A toy motorcycle's front wheel turns between two discs that stand still and hold its hub; at two per toy we need 80,000 a year, and one shape should serve both sides. Measured from the wheel's axis and its middle plane, a spar meets the disc 8.9 mm out, with two hexagonal sockets, 2.6 mm across and 3.2 mm deep, 12.4 mm from the axis and 20° apart. On one side the disc holds a steering head's hexagonal stub, 4.07 mm across flats, which reaches from 7.4 to 10.5 mm out; on the other, the end of a 2 mm steel axle, 14.4 mm out. The rim around it has a 32.6 mm bore and steers 5° each way about an upright line 4 mm ahead of the axis. Up to 13 N of wheel load passes through.

One disc serves both sides if its hub takes both neighbours in line: a hexagon for the stub up to 10.6 mm, then a tight bore for the axle up to 14.5 mm. A cone covers them, hollow up to 11.3 mm. It is ABS, moulded in walls of about 1.2 mm and parted on its back. A cone carried on to the tip would be solid around the axle's bore and up to 3.5 mm thick, nearly three times the other walls, so it would sink and cool slowly. So from 12.5 mm outward I make it a slim nose, 4.8 mm across and tapering to 4.6 mm to leave the mould, with a 2.2 mm dimple in its tip. That leaves about 1.3 mm around the bore and the dimple; the ABS is over 2 mm thick only at the nose's root, where it meets the hub's inner wall (2.1 mm), and in the two solid pegs (2.7 mm).

The diameter follows from the steering. At 5° the rim's bore moves 8.9 × tan 5° = 0.8 mm across the disc's face, so I make the disc 30.6 mm, which leaves 1.0 mm all round when straight.

Two 2.67 mm pegs plug into the spar. They stand 4.3 mm apart and about 12 mm from the axis, so 13 N puts about 36 N on each, or 6.5 MPa in shear. Where they stand, round pads close the ends of the slots. Twelve curved slots and six small studs give the look of a brake disc.

CAD program (CadQuery, mm):

```python
"""Front disc. Stands still inside the rim: its two pegs plug into a spar, and its cone holds the steering head or the axle."""

import math
import cadquery as cq


def toward(start, distance, angle):
    return (start[0] + distance * math.cos(math.radians(angle)), start[1] + distance * math.sin(math.radians(angle)))


WALL = 1.2
DRAFT = math.tan(math.radians(1))
PRESS = 0.07
PLAY = 0.2
LEAD = 0.3  # lead-in chamfer
PEG_L = 3.0
RIM_HALF = 12.0
AXLE_D, AXLE_L = 2.0, 24.0
DISC_FACE = 8.9
DISC_SEAT = DISC_FACE - WALL - 0.3
DISC_R = 15.3
DISC_SLOTS, DISC_SLOT_W, DISC_SLOT = 12, 1.3, [(8.6, 32.5), (11, 25), (13.4, 15)]  # radius and angle along a slot
DISC_STUDS, STUD_D, STUD_R, STUD_TURN = 6, 1.1, 7.3, -12.5
HUB_CONE = [(0, 15.4), (1.0, 15.4), (1.1, 16.8), (2.3, 16.8), (2.4, 12.5), (5.0, 12.5), (5.7, 12.0), (7, DISC_FACE)]  # radius, level; the slim nose keeps the wall thin around the axle
DISC_PEG_R, DISC_PEG_TURNS, DISC_PEG_D = 12.4, (-10, 10), 2.6
STUB_AF, STUB_END, AXLE_END = 4.0, 10.5, 9.6  # the head's hexagon and the front axle end so far right of the middle
SHAFT_D = 1.5
MOTOR_SHAFT_D = 0.8
PIN_PRESS = {SHAFT_D: 0.04, AXLE_D: 0.05, MOTOR_SHAFT_D: 0.07}  # interference; more would craze the ABS, and its pins are shut in at both ends


def turned(at, profile):
    """A round feature about an axis along Z; the profile is (radius, level)."""
    return cq.Workplane("XZ").polyline(profile).close().revolve(360, (0, 0, 0), (0, 1, 0)).translate((*at, 0))


def boss(at, d, tip, root, draft=DRAFT):
    """A drafted cylinder, d across at level tip and wider at level root."""
    return turned(at, [(0, tip), (d / 2, tip), (d / 2 + abs(root - tip) * draft, root), (0, root)])


def peg(at, d, root, tip):
    return turned(at, [(0, root), (d / 2, root), (d / 2, tip - LEAD), (d / 2 - LEAD, tip), (0, tip)])


def peg_hole(mouth, floor, d):
    """A hexagonal socket, here for the steering head's stub, which presses on its six flats."""
    socket = cq.Workplane("XY", origin=(0, 0, mouth)).polygon(6, 2 * d / math.sqrt(3)).extrude(floor - mouth)
    return socket.union(turned((0, 0), [(0, mouth), (0.62 * d, mouth), (0.45 * d, mouth + LEAD), (0, mouth + LEAD)]))


def pin_hole(mouth, floor, d):
    """A socket for a steel pin: three flats crush on it, and the three between them stand clear."""
    tight, clear = (d - PIN_PRESS[d]) / 2, (d + PLAY) / 2
    half = (2 * clear - tight) / math.sqrt(3)
    outline = [toward(toward((0, 0), tight, angle), side * half, angle + 90) for angle in (0, 120, 240) for side in (-1, 1)]
    socket = cq.Workplane("XY", origin=(0, 0, mouth)).polyline(outline).close().extrude(floor - mouth)
    return socket.union(boss((0, 0), d - 0.3, mouth + LEAD, mouth, 1.2))


back = DISC_FACE - WALL
disc = (
    turned((0, 0), [*HUB_CONE, (DISC_R, DISC_FACE), (DISC_R, back), (6.1, back), (4.6, 11.3), (3.6, 11.3), (3.5, DISC_SEAT), (0, DISC_SEAT)])
    .cut(peg_hole(DISC_SEAT, STUB_END + 0.1, STUB_AF))
    .cut(pin_hole(STUB_END + 0.1, AXLE_L - AXLE_END + 0.1, AXLE_D))
)

start, middle, end = [toward((0, 0), r, angle) for r, angle in DISC_SLOT]
slot = (
    cq.Workplane("XY", origin=(0, 0, back))
    .moveTo(*start)
    .threePointArc(middle, end)
    .offset2D(DISC_SLOT_W / 2)
    .extrude(WALL)
)
for k in range(DISC_SLOTS):
    disc = disc.cut(slot.rotate((0, 0, 0), (0, 0, 1), 360 * k / DISC_SLOTS))

for k in range(DISC_STUDS):
    at = toward((0, 0), STUD_R, STUD_TURN + 360 * k / DISC_STUDS)
    disc = disc.cut(boss(at, STUD_D + 0.6, DISC_FACE + 0.1, RIM_HALF, 0.1))  # each stands in a notch of the cone
    disc = disc.union(boss(at, STUD_D, DISC_FACE + 1.0, DISC_FACE - 0.2, 0.1))

for angle in DISC_PEG_TURNS:
    at = toward((0, 0), DISC_PEG_R, angle)
    disc = disc.union(boss(at, DISC_PEG_D + 2, DISC_FACE, back))  # closes the slot's end
    disc = disc.union(peg(at, DISC_PEG_D + PRESS, DISC_FACE, DISC_FACE + PEG_L))

result = disc
```
